- Carries the pivot of a tow handle on the front of a hand-pulled wagon.
- Datum: the pivot axis, horizontal and across the wagon.
- Behind it, a 15 x 15 mm steel tube runs parallel to the axis and at its height. The tube's front face is 19 mm from the axis. Tube and bracket are painted together.
- The handle's hub is 20 mm in diameter and 67 mm long. It turns on a steel sleeve, 10 mm outside and 68 mm long, which an M6 bolt must clamp.
- The handle swings from upright to 95° forward and down.
- Pull: 150 N along the handle, at any of these angles.
- Outdoor use, 100,000 a year.

The bolt has to clamp the sleeve and leave the hub free, so the bracket is a U whose bare cheeks stand 68.35 mm apart, slightly more than the sleeve's length. A gap of just 68 mm would leave no room for paint: about 0.08 mm on each cheek would close it to 67.84 mm, 0.16 mm too tight for the sleeve to slip in. From 68.35 mm, paint leaves 68.19 mm. The bare gap may lie between 68.2 and 68.5 mm, which paint brings to 68.04 to 68.34 mm. The bolt then draws the cheeks onto the sleeve, and the hub keeps 1 mm of end play.

It is 2 mm DC01, pierced, blanked and bent in a progressive die, with inside bends of one sheet thickness. The 150 N pull puts 75 N on each cheek, or 75/(6 x 2) = 6 MPa under the bolt.

The web's back lies 19 mm behind the axis, flat on the tube. At 24 mm high it stands 4.5 mm proud of the tube above and below, which gives a fillet weld a ledge along both edges. The hub clears the web by 7 mm.

Each cheek ends in a 12 mm radius round its 6.4 mm hole. That leaves 8.8 mm of metal ahead of the bolt and no corner to catch a hand.

CAD program (FreeCAD, mm):

```python
"""Handle bracket."""

import FreeCAD as App
import Part
from FreeCAD import Vector

BOLT_HOLE = 6.4
SHEET = 2
BRACKET_REACH = 19
BRACKET_IN = 68.35  # bare gap: room for paint and the 68 mm sleeve; the bolt draws the cheeks in
BRACKET_R = 12


def fillet_bends(shape, radius):
    """Round the upright edges at x = BRACKET_REACH."""
    edges = [
        e for e in shape.Edges
        if e.BoundBox.XMin > BRACKET_REACH - 0.01 and e.BoundBox.ZLength > 1
    ]
    return shape.makeFillet(radius, edges)


# The outside of the bracket, with round ends and the outer bends
y = BRACKET_IN / 2 + SHEET
round_end = Part.Arc(
    Vector(0, -y, BRACKET_R), Vector(-BRACKET_R, -y, 0), Vector(0, -y, -BRACKET_R)
).toShape()
straights = Part.makePolygon([
    Vector(0, -y, -BRACKET_R),
    Vector(BRACKET_REACH, -y, -BRACKET_R),
    Vector(BRACKET_REACH, -y, BRACKET_R),
    Vector(0, -y, BRACKET_R),
])
profile = Part.Face(Part.Wire([round_end] + straights.Edges))
body = fillet_bends(profile.extrude(Vector(0, 2 * y, 0)), 2 * SHEET)

# The space inside the folded sheet
inside = Part.makeBox(
    2 * BRACKET_REACH, BRACKET_IN, 3 * BRACKET_R,
    Vector(-BRACKET_REACH, -BRACKET_IN / 2, -1.5 * BRACKET_R),
)
inside = fillet_bends(inside, SHEET)
inside.translate(Vector(-SHEET, 0, 0))

bolt_holes = Part.makeCylinder(
    BOLT_HOLE / 2, 2 * BRACKET_IN, Vector(0, -BRACKET_IN, 0), Vector(0, 1, 0)
)

result = body.cut(inside).cut(bolt_holes)
Part.show(result)
```
